A 6.1 kg battery is dropped by hand into a deep well in a spraying aircraft. This piece lies between the battery and the well's floor. Sizes are in mm from the battery's centre, seen from above.

- The floor is 161.6 × 99.6, with corners of radius 6.8.
- A column stands in the floor's rear side, 68 wide, from 27 behind the centre to the rear wall.
- Two drain holes, 10 across, lie 70 left and right of the centre. Water must reach them from all round.
- The battery's underside is 160 × 98, with a 4 mm chamfer. It is cut out round the column, 70 wide, from 26 behind the centre.
- Cushion the drop and landings of 6 g. The battery may sink by 2 at most before the lid on its top meets the aircraft's cover. Its plug would bear load after 4.
- No more than 5 mm of height is free. There the latch catches the battery, with 0.3 to spare.
- Washed down daily; 200 a year.

For landings, closed-cell foam sheet is enough, since the pressure is low and it does not soak up the wash water. Inside the battery's chamfer about 11,800 mm² of pad bears, so 6.1 kg gives 5 kPa at rest and 30 kPa at 6 g. The foam's grade must keep the sink under 2 mm at that load, 40% of its thickness, which is to be tested.

The pad does not cushion a free fall down the well. A fall of only 10 mm, stopped within 2, already averages 6 times the weight, and a longer one can drive the lid onto the cover. A thicker pad is no way out, as it would lift the battery until its latch no longer catches. The battery must be lowered by its handle until it rests on the pad. The lid's designer is asked to mark "Lower by handle, do not drop" on the lid, in letters 5 high.

So the need to cushion the drop is not met, and no pad within this brief can meet it. Let go at the well's mouth, the battery falls 227 to the pad, and a stop within 2 averages about 115 times its weight. To keep the average to 6 times, it would have to be slowed over the last 38. The lead engineer has to choose: either the brief rules out dropping and the battery is always lowered, or the well gets a brake that works over those 38. The first is advised, as it adds no part.

The pad is 5 mm thick, cut by laser in one outline. At 156 × 94 it leaves 2.8 mm to the walls, which serves as a gutter.

The rear notch is 72 wide and starts 24 behind the centre. It clears the column by 2 at the sides and 3 in front.

A slot 14 wide runs in from each side edge, past the drain hole. It leaves the hole open and joins it to the gutter, so water does not stand under the battery.

The part in CadQuery (millimetres):

```python
"""Battery pad."""

import cadquery as cq

DRAIN_X = 70
BATTERY = (160, 98, 232)
BATTERY_R = 6
PAD_T = 5
WELL_DRAIN = 10
NICHE = (68, 25)

niche = (
    cq.Workplane("XY", origin=(0, BATTERY[1] / 2, 0))
    .box(NICHE[0] + 4, 2 * NICHE[1], PAD_T, centered=(True, True, False))
    .edges("|Z")
    .fillet(BATTERY_R)
)

drains = (
    cq.Workplane("XY")
    .rarray(2 * (DRAIN_X + WELL_DRAIN), 1, 2, 1)
    .slot2D(2 * WELL_DRAIN + WELL_DRAIN + 4, WELL_DRAIN + 4)
    .extrude(PAD_T)
)

pad = (
    cq.Workplane("XY")
    .box(BATTERY[0] - 4, BATTERY[1] - 4, PAD_T, centered=(True, True, False))
    .edges("|Z")
    .fillet(BATTERY_R)
    .cut(niche)
    .cut(drains)
)

result = pad
```
